A slender upright shaft carries and turns a spray head on an outdoor vehicle. Take the top of its upper bearing as datum. Two bearings of 17 mm bore, with a spacer between them, make a stack 49.9 mm high below it; the shaft must be held in them both ways with about 0.1 mm of play. Above, a gear 22 mm long is pinned on from 18 mm up, with its 4 mm pin at 33, and a rubber ring for shafts of 19 to 21 mm seals at 48. The head's hub, 42 mm long and 32 mm across, starts at 414.8 and has its 4 mm pin 12 mm higher. Gear and hub are bored to suit the shaft. Kerb knocks bring up to 30 N m of bending to the upper bearing, and the gear turns the shaft with 3.7 N m. It meets rain and disinfectant. Five a year.

The seal wants 19 to 21 mm, so I take 19.05 mm bar and leave its diameter as it comes; only the ends are turned. Below the datum it steps down to 16.99 mm for the bearings. The step rests on the upper one, and an M6 screw with a washer closes the lower end. The journal is 50 mm long against the stack's 49.9, and that difference is the play.

Bending is worst at the gear's pin hole, where the 4 mm bore leaves about 437 mm³ of section. Even the full 30 N m gives only 69 MPa there. Aluminium 7075-T6 yields near 500, and steel would weigh almost three times as much. Bare, though, this alloy pits in rain and disinfectant. So the shaft is anodised 20 µm thick and sealed after drilling, with both turned ends masked to keep their fits; these are greased when bearings and hub go on.

The top steps down to 14 mm for 40 mm. The hub sits on that shoulder, so its height doesn't hang on the pin. Both pin holes are drilled in a jig.

The model, in build123d:

```python
"""Mast."""

from build123d import *

DECK_Z = 570
DECK_T = 3.04
DECK_UNDER = DECK_Z - DECK_T
RUNG_T = 7.94
RUNG_UNDER = DECK_UNDER - RUNG_T
MAST_D = 19.05
MAST_Z = RUNG_UNDER - 0.1
PAN_BEARING = (17, 22.8, 35, 10)
CARTRIDGE_BORE_L = 50
JOURNAL_L = CARTRIDGE_BORE_L  # the bearings keep 0.1 of end float
GEAR_PIN_Z = 15
MAST_HUB_L = 42
MAST_END_D = 14
MAST_END_L = 40
MAST_PIN = 4
MAST_PIN_Z = 12
SERVO_EAR_T = 2.5
PINION_Z = 12.5
PAN_GEAR_Z = DECK_UNDER - SERVO_EAR_T + PINION_Z
TILT_Z = 1046
PLATFORM_T = 2.28
BLOCK_RISE = 28
MAST_HUB_Z = TILT_Z - BLOCK_RISE - PLATFORM_T - MAST_HUB_L
THREAD = {3: (0.5, 2.5), 4: (0.7, 3.3), 5: (0.8, 4.2), 6: (1, 5), 8: (1.25, 6.8)}  # pitch and core drill


def turned(points):
    """The half section through points (radius, z), for revolve about z."""
    return Plane.XZ * Face(Wire.make_polygon(points))


def tap(points, d, plane, depth):
    """Blind tapped holes under the plane, drilled three pitches deeper."""
    pitch, core = THREAD[d]
    floor = -depth - 3 * pitch
    hole = revolve(turned([(0, 0), (d / 2, 0), (d / 2, -depth), (core / 2, -depth), (core / 2, floor), (0, floor - 0.3 * core)]), mode=Mode.PRIVATE)
    with Locations(*[plane.location * Pos(*p) for p in points]):
        add(hole, mode=Mode.SUBTRACT)


def cross_hole(d, z):
    with Locations(Pos(0, 0, z) * Rot(0, 90, 0)):
        Cylinder(d / 2, 200, mode=Mode.SUBTRACT)


def facing(origin, normal, x_dir=None):
    return Plane(origin=origin, z_dir=normal, x_dir=x_dir)


def mast_outline():
    """Radius and z of the mast, from its foot up; z = 0 is the shoulder on the upper bearing."""
    journal, end, hub = PAN_BEARING[0] / 2 - 0.005, MAST_END_D / 2 - 0.015, MAST_HUB_Z - MAST_Z
    return [(journal - 0.8, -JOURNAL_L), (journal, 0.8 - JOURNAL_L), (journal, 0), (MAST_D / 2, 0), (MAST_D / 2, hub),
            (end, hub), (end, hub + MAST_END_L - 0.8), (end - 0.8, hub + MAST_END_L)]


MAST_PINS = (PAN_GEAR_Z + GEAR_PIN_Z - MAST_Z, MAST_HUB_Z + MAST_PIN_Z - MAST_Z)

outline = mast_outline()
with BuildPart() as mast:
    revolve(turned([(0, outline[0][1]), *outline, (0, outline[-1][1])]))
    tap([(0, 0)], 6, facing((0, 0, outline[0][1]), (0, 0, -1)), 14)
    for z in MAST_PINS:
        cross_hole(MAST_PIN, z)

result = mast.part
```
